An optical encoder needs its lamp and its sensor board held on either side of a spinning glass disc. Datum: the motor bracket's web; depths run rearward from it.

The bracket offers a centring pad, 49 across and 1.2 high, and two M2.5 threads at x ±29.5, in a recess 66 across. Screw heads on a 41 mm circle rise to 5.3.

The disc, 36 across, turns between 13.4 and 14.4. Its hub is 12 across, with a 20 mm flange from 11.35 to 13.35 and, at 8.8, a 2 mm cross pin whose end sweeps a 13.5 mm circle. The lamp, 3 mm across and 4.2 long under its flange, shines rearward at radius 15, at 150° from +x, its tip 0.7 from the disc. The board, 55 across and 1.6 thick, has its front face at 16 and the sensor opposite the lamp. Two lamp wires run to the board at radius 21.

There is no adjustment after fitting. Keep stray light off the disc. 50,000 a year.

With no adjustment allowed, one moulding has to place lamp and board together. I use PBT-GF30, which holds its size, and draw it from the tool along the axis.

It is a round cup, 16 mm deep with 2 mm walls, so it screens the disc as well. Its mouth is 49.2 mm and centres on the pad with 0.1 mm of play all round. A 2 mm shelf crosses it from 8.5 to 10.5 mm, clear of the screw heads and of the hub's flange. The lamp's flange rests on the shelf, which puts the tip at 12.7, and a 15 mm hole passes the hub.

Two ears, 2.5 mm thick, take the M2.5 screws. Their holes are 3.92 mm, for pressed-in 4 mm metal sleeves, so that the screws bear on metal and do not loosen as plastic creeps. Three posts on a 44.6 mm circle take the board's tapping screws and stay 1.7 mm outside the disc. Two 1.4 mm dowels locate the board.

The part in FreeCAD (millimetres):

```python
"""Encoder holder. Origin: the middle of the board's seat; z runs forward, to the bracket's web at z = 16, so a depth in the brief is 16 - z. It holds the lamp and screens the disc; its screws bear on a metal sleeve in each ear"""

import math
import FreeCAD as App
import Part
from FreeCAD import Vector

DRAFT = 1
MOULD_R = 0.6
BOARD_T = 1.6
BOND = 0.03
REAR_BEARING_Z = 27
PAD_D = 49
PAD_H = 1.4
WEB_Z = REAR_BEARING_Z + PAD_H
TRACK_R = 15
LAMP_ANGLE = 150
LAMP_D = 3
HOLDER_Z, HOLDER_WALL, HOLDER_PLAY, SHELF_Z, SHELF_ID = 12.4, 2, 0.1, 5.5, 15
EAR_PCD, EAR_SPAN, EAR_W, EAR_T = 59, 65.4, 9, 2.5
SLEEVE_D = 4
SLEEVE_FIT = 0.08
POST_PCD = 44.6
POST_D = 5.2
TAPPING_PILOT = 1.8
DOWEL_AT, DOWEL_D, DOWEL_ANGLES = 25.4, 1.4, (40, 140)
LAMP_WAY_AT = 21
LAMP_WAY_D = 4.4


def polar(radius, angle):
    return radius * math.cos(math.radians(angle)), radius * math.sin(math.radians(angle))


def rise(run, angle):
    return run * math.tan(math.radians(angle))


def thirds(pcd):
    return [polar(pcd / 2, 90 + 120 * k) for k in range(3)]


EARS = [(EAR_PCD / 2, 0), (-EAR_PCD / 2, 0)]


def half_section(*points):
    """A closed profile of (radius, z) to revolve about the axis."""
    corners = [Vector(r, 0, z) for r, z in points]
    return Part.Face(Part.makePolygon(corners + corners[:1]))


def keyhole(width, length):
    """A round end at the origin, running out along +x."""
    r = width / 2
    a, b, c, d = Vector(0, r, 0), Vector(0, -r, 0), Vector(length, -r, 0), Vector(length, r, 0)
    return Part.Wire([
        Part.Arc(a, Vector(-r, 0, 0), b).toShape(),
        Part.makeLine(b, c),
        Part.makeLine(c, d),
        Part.makeLine(d, a),
    ])


def rounded_rectangle(length, width, radius):
    """A rectangle with round corners, centred on the origin."""
    x, y = length / 2 - radius, width / 2 - radius
    corners = []
    for k, (cx, cy) in enumerate([(x, y), (-x, y), (-x, -y), (x, -y)]):
        corners.append([Vector(cx, cy, 0) + Vector(*polar(radius, 90 * k + a), 0) for a in (0, 45, 90)])
    edges = []
    for k in range(4):
        edges.append(Part.makeLine(corners[k - 1][2], corners[k][0]))
        edges.append(Part.Arc(*corners[k]).toShape())
    return Part.Wire(edges)


HOLDER_H = WEB_Z - HOLDER_Z
LAMP = polar(TRACK_R, LAMP_ANGLE)
DOWELS = [polar(DOWEL_AT, angle) for angle in DOWEL_ANGLES]

bore, top = PAD_D / 2 + HOLDER_PLAY, SHELF_Z + HOLDER_WALL
outside, waist = bore + HOLDER_WALL, bore - rise(HOLDER_H - top, DRAFT)

# Wall and shelf, rounded where they meet
section = half_section((waist + rise(SHELF_Z, DRAFT), 0), (outside - rise(HOLDER_H, DRAFT), 0), (outside, HOLDER_H), (bore + 0.3, HOLDER_H), (bore, HOLDER_H - 0.3), (waist, top),
                       (SHELF_ID / 2, top), (SHELF_ID / 2, SHELF_Z), (waist, SHELF_Z))
body = section.revolve(Vector(0, 0, 0), Vector(0, 0, 1), 360)
body = body.makeFillet(MOULD_R, [e for e in body.Edges if isinstance(e.Curve, Part.Circle) and abs(e.Curve.Radius - waist) < 1e-5])

# Ears
inset = rise(EAR_T, DRAFT)
ears = Part.makeLoft([
    rounded_rectangle(EAR_SPAN, EAR_W, EAR_W / 4).translated(Vector(0, 0, HOLDER_H)),
    rounded_rectangle(EAR_SPAN - 2 * inset, EAR_W - 2 * inset, EAR_W / 4 - inset).translated(Vector(0, 0, HOLDER_H - EAR_T)),
], True, True)
ears = ears.cut(Part.makeCylinder(bore + HOLDER_WALL / 2, EAR_T + 2, Vector(0, 0, HOLDER_H - EAR_T - 1)))

# Screw posts under the shelf
inset = rise(SHELF_Z, DRAFT)
post_length = bore + HOLDER_WALL / 4 - POST_PCD / 2
post = Part.makeLoft([
    keyhole(POST_D, post_length).translated(Vector(POST_PCD / 2, 0, SHELF_Z)),
    keyhole(POST_D - 2 * inset, post_length - inset).translated(Vector(POST_PCD / 2, 0, 0)),
], True, True)
posts = [post.rotated(Vector(0, 0, 0), Vector(0, 0, 1), 90 + 120 * k) for k in range(3)]

# Dowels into the board
dowels = [Part.makeCone(DOWEL_D / 2, DOWEL_D / 2 - rise(BOARD_T, DRAFT), BOARD_T, Vector(x, y, 0), Vector(0, 0, -1)) for x, y in DOWELS]

holder = body.multiFuse([ears] + posts + dowels).removeSplitter()

# Sleeve holes, tapping pilots, lamp hole and the way past the lamp
holes = [Part.makeCylinder((SLEEVE_D - SLEEVE_FIT) / 2, EAR_T, Vector(x, y, HOLDER_H - EAR_T)) for x, y in EARS]
holes += [Part.makeCylinder(TAPPING_PILOT / 2, top, Vector(x, y, 0)) for x, y in thirds(POST_PCD)]
holes.append(Part.makeCylinder(LAMP_D / 2 + BOND, HOLDER_H, Vector(*LAMP, 0)))
holes.append(Part.makeCylinder(LAMP_WAY_D / 2, HOLDER_H, Vector(*polar(LAMP_WAY_AT, LAMP_ANGLE), 0)))

result = holder.cut(holes).removeSplitter()
Part.show(result)
```
